Design the outer cover for the robot's left upright, as seen from in front, and the base's side behind it, in one piece. Clean outside, no screw heads on the broad face. x is outward from the robot's middle, y rearward from the drive axle, z from the floor; s runs up the upright, which leans back 7.5 degrees, from its front edge at y -50, z 242.

- Upright: aluminium web with outer face at x 211, 5.4 holes at s 160, 350, 540 and 745, 50 behind the front edge, reached from inside.
- Inner trim: edge at x 222.8, 94 deep; one 3 mm screw from its front at x 217, s 31. Its 3 mm wall lies on the web's inner face, with slots 3.4 wide and 5.8 long (along s) at the web's holes, on which the screw heads bear. Its rear rim carries a small gate mark at s 385.
- Shoulder begins at s 775.
- Deck: edge at x 222.3, underside at z 239, to be supported.
- Skirt: top edge at z 150 from the rear to y 14; from there it climbs to y -50, z 226, then goes upright to the deck. These corners are rounded 32 and 10. Rear panel: seam at x 186.
- Chassis flange: rear face y 200, M4 thread at x 166, z 178.

Indoors, 5 to 35 °C. 2,000 a year.

A long plastic cover on an aluminium upright must be free to grow. Between the outer holes, 585 apart, 15 K makes a difference of about 0.4 mm, and moulding scatter adds to it. So I fix the cover through the wide 5.4 holes, which let an M3 screw shift 1.2 each way.

The top end is free too. The front screw holds the cover at s 31, 743 below that end, and over this length 15 K makes 0.5 mm. With a gap of only 0.4 to the shoulder, a warm cover would jam there even without scatter. So the top edge lies at s 773.8, which leaves 1.2 there too.

It is moulded in PC-ABS, 3 thick, and drawn sideways. Four bosses stand on the inside at those holes, bored 4 for flanged heat-set inserts whose rims bridge the holes. All these screws come from inside, so no head shows on the broad face. Lugs 3.2 thick or boss walls of 2.2 would draw sink marks into it, though: on a 3 mm wall about 1.8 is the usual limit. So the front screw's lugs, the boss walls, the tail's lug and the ledge under the deck are all 1.8 at the root, which makes the bosses 7.6 across, and the bosses' bores go down to the wall. The tail's lug is 53.5 long, so its faces are polished and lean only 0.3 degrees, which leaves 1.2 at its end; 0.6 degrees would leave 0.7. Two ribs along its rear face, no thicker than the lug, keep it stiff.

Three small lugs take the front screw: two so thin would hold its thread over only 3.3, and three hold it over 5. A longer lug reaches in from the tail to the chassis flange, with a 5.5 hole for M4. A 1.8 mm ledge runs under the deck's rim. Thin lips stand inside the trim and line up the joint, and a pocket 18 long and 0.6 deep clears the trim's gate mark. Edges and lips lean 0.6 degrees for release. The lug holes are drilled afterwards, which saves slides.

The part in CadQuery (millimetres):

```python
"""Left side cover, on the left as one faces the robot, so it lies at negative x.

It is drawn in the upright's own frame: the origin is in the robot's middle at the brief's y -50, z 242,
z runs along s, and y runs rearward, square to the upright. PORTAL places it in the robot, leaning back 7.5 degrees.
"""

import math
import cadquery as cq

WALL = 3
ROOT_T = 1.8  # lugs, ledge and boss walls where they meet the wall: thicker ones would draw sink marks into its face
DECK_Z, HALF_W, HALF_L = 242, 226, 250
END_R, CORNER_R, BASE_DRAFT = 640, 78, 3.2
BAND_Z, BAND_KNEE, BAND_HEEL = 150, (-50, 226), 14  # where the white band meets the skirt
BAND_SPLIT = 186  # x of the seams between side covers and rear panel
LEDGE_Z, LEDGE_T = DECK_Z - WALL - 0.2, ROOT_T  # side covers and rear panel reach under the deck's rim
PANEL_CUP_Z = 178
TAIL_SCREW_X = 166
LEAN = 7.5
PORTAL = cq.Location((0, -50, DECK_Z), (1, 0, 0), -LEAN)
INNER_X, DEPTH, COVER_FRONT, SEAM_S = 200, 94, 1.5, 775
CORE_Y = 50  # middle of the upright cores
FRONT_SCREW = (217, 31)
COVER_BOSSES, COVER_FLOAT = [160, 350, 540, 745], 1.2  # the cover may grow or shrink so far along the upright
UPPER_REAR = 200


def tan(degrees):
    return math.tan(math.radians(degrees))


def outline(sketch, points):
    """A closed path through points (x, y) or (x, y, radius of that corner); the first corner is sharp."""
    spots, count = [cq.Vector(*p[:2]) for p in points], len(points)
    sketch = sketch.moveTo(*points[0])
    for k in range(1, count):
        spot = spots[k]
        if len(points[k]) < 3:
            sketch = sketch.lineTo(spot.x, spot.y)
            continue
        r = points[k][2]
        back, on = (spots[k - 1] - spot).normalized(), (spots[(k + 1) % count] - spot).normalized()
        half = math.acos(back.dot(on)) / 2
        a, b = (spot + way * (r / math.tan(half)) for way in (back, on))
        middle = spot + (back + on).normalized() * (r / math.sin(half) - r)
        sketch = sketch.lineTo(a.x, a.y).threePointArc((middle.x, middle.y), (b.x, b.y))
    return sketch.close()


def bar(x, y, z, length, draft=0.6):
    """A bar between the given pairs of y and z that reaches inward from x and narrows toward its far end."""
    plane = cq.Plane((x, sum(y) / 2, sum(z) / 2), (0, 0, 1), (-1, 0, 0))
    return cq.Workplane(plane).rect(z[1] - z[0], y[1] - y[0]).extrude(length, taper=draft)


def in_portal(body):
    """A body of the robot in the portal's coordinates."""
    return cq.Workplane(obj=body.val().moved(PORTAL.inverse))


def leaned(y, z):
    """A point of the side view in the portal's coordinates."""
    return (PORTAL.inverse * cq.Location((0, y, z))).toTuple()[0][1:]


CORNER = (HALF_W - CORNER_R, math.sqrt((END_R - CORNER_R) ** 2 - (HALF_W - CORNER_R) ** 2) - END_R + HALF_L)
END_ANGLE = math.degrees(math.asin(CORNER[0] / (END_R - CORNER_R)))


def spread(z):
    """How far the base's wall stands outside the deck's outline at height z."""
    return (DECK_Z - z) * tan(BASE_DRAFT)


def on_corner(angle, out):
    """A point of the right rear corner; angle 90 is where the flat side begins."""
    turn = math.radians(angle)
    return CORNER[0] + (CORNER_R + out) * math.sin(turn), CORNER[1] + (CORNER_R + out) * math.cos(turn)


def plan(z, out):
    """The base's outline: flat sides, arched ends and round corners, out beyond the deck's."""
    (ax, ay), (mx, my), (bx, by) = (on_corner(angle, out) for angle in (END_ANGLE, 50, 90))
    return (
        cq.Workplane("XY", origin=(0, 0, z))
        .moveTo(-ax, -ay)
        .threePointArc((0, -HALF_L - out), (ax, -ay))
        .threePointArc((mx, -my), (bx, -by))
        .lineTo(bx, by)
        .threePointArc((mx, my), (ax, ay))
        .threePointArc((0, HALF_L + out), (-ax, ay))
        .threePointArc((-mx, my), (-bx, by))
        .lineTo(-bx, -by)
        .threePointArc((-mx, -my), (-ax, -ay))
        .close()
    )


CORE_X = INNER_X + WALL
WEB_T = 8
WEB_X, COVER_X = CORE_X + WEB_T, HALF_W - WALL
INSERT_FLANGE = (7, 0.8)
GATE_S, GATE_POCKET = 385, (18, 0.6)  # the trim's gate, and the room for its vestige in the side cover


def flank(out):
    """The body whose side the white cover follows: drafted up to the deck, upright above it."""
    base = cq.Solid.makeLoft([plan(z, out + spread(z)).val() for z in (60, DECK_Z)], True)
    return in_portal(cq.Workplane(obj=base).union(plan(DECK_Z, out).extrude(900)))


def tail_lug():
    """Reaches in from the cover's tail to the upper plate's rear flange, with two ribs along its rear face. It leans little, so its faces are polished."""
    root, near = 212, UPPER_REAR - 0.15
    length = root - (TAIL_SCREW_X - 9)
    lug = bar(root, (near, near + ROOT_T), (PANEL_CUP_Z - 14, PANEL_CUP_Z + 14), length, 0.3)
    for z in (PANEL_CUP_Z - 9, PANEL_CUP_Z + 9):
        lug = lug.union(bar(root, (UPPER_REAR + 0.5, UPPER_REAR + 6), (z - ROOT_T / 2, z + ROOT_T / 2), length, 0.3))
    return in_portal(lug)


def side_cover_skin():
    hem, shrink = BAND_Z + 0.2, (HALF_W - BAND_SPLIT) * tan(0.6)
    top = SEAM_S - COVER_FLOAT + shrink  # leaves room to grow under the shoulder
    shape = [
        (COVER_FRONT - shrink, top),
        (COVER_FRONT - shrink, 0),
        (*leaned(BAND_KNEE[0] + 0.2, BAND_KNEE[1] + 0.1), 9.8),
        (*leaned(BAND_HEEL + 0.1, hem), 31.8),
        leaned(270, hem),
        leaned(270, DECK_Z + shrink),
        (DEPTH + shrink, DEPTH * tan(LEAN) + shrink + 0.06, 20),
        (DEPTH + shrink, top),
    ]
    skin = outline(cq.Workplane("YZ", origin=(BAND_SPLIT, 0, 0)), shape).extrude(50, taper=0.6)
    skin = skin.union(tail_lug()).intersect(flank(0))  # keeps the lug's ribs within the outer face too

    # the upright's rounded edges
    upright = (
        cq.Workplane("XY", origin=(200, COVER_FRONT - 0.1, 36))
        .box(HALF_W + 0.05 - 200, DEPTH + 0.2 - COVER_FRONT, SEAM_S, centered=False)
        .edges("|Z")
        .fillet(2.4)
    )
    edges = (
        cq.Workplane("XY", origin=(HALF_W - 2.2, -2, 36))
        .box(3.2, DEPTH + 5, SEAM_S, centered=False)
        .cut(upright)
    )
    return skin.cut(edges)


def side_cover_room():
    inside = COVER_X + 1
    room = flank(-WALL)
    for y in (4.2, DEPTH - 4.2):  # lips inside the trim
        room = room.cut(bar(inside, (y - 0.9, y + 0.9), (45, SEAM_S - 8), 6))
    for y in (2.8, 6.2, 9.6):  # three lugs for the front screw
        room = room.cut(bar(inside, (y, y + ROOT_T), (FRONT_SCREW[1] - 3.4, FRONT_SCREW[1] + 3.4), 12))
    room = room.cut(tail_lug())
    room = room.cut(in_portal(bar(inside, (60, 160), (LEDGE_Z - LEDGE_T, LEDGE_Z), 10)))

    boss_r, boss_h = 2 + ROOT_T, inside - WEB_X - INSERT_FLANGE[1]
    for s in COVER_BOSSES:
        boss = cq.Solid.makeCone(
            boss_r, boss_r - boss_h * tan(0.6), boss_h, cq.Vector(inside, CORE_Y, s), cq.Vector(-1, 0, 0)
        )
        room = room.cut(cq.Workplane(obj=boss))
    for s in COVER_BOSSES:  # for heat-set inserts, down to the wall
        room = room.union(
            cq.Workplane("YZ", origin=(WEB_X - 1, CORE_Y, s)).circle(2).extrude(COVER_X - WEB_X + 1)
        )

    length, depth = GATE_POCKET
    pocket = (
        cq.Workplane("YZ", origin=(COVER_X - 1, DEPTH - 0.05, GATE_S))
        .rect(6.1, length)
        .extrude(1 + depth, taper=15)
    )
    return room.union(pocket)


def make_right_side_cover():
    front_screw = cq.Workplane("XZ", origin=(FRONT_SCREW[0], 2, FRONT_SCREW[1])).circle(1.2).extrude(-10)
    tail_screw = cq.Workplane("XZ", origin=(TAIL_SCREW_X, UPPER_REAR - 1, PANEL_CUP_Z)).circle(2.75).extrude(-5)
    return side_cover_skin().cut(side_cover_room()).cut(front_screw).cut(in_portal(tail_screw))


result = make_right_side_cover().mirror("YZ")
```
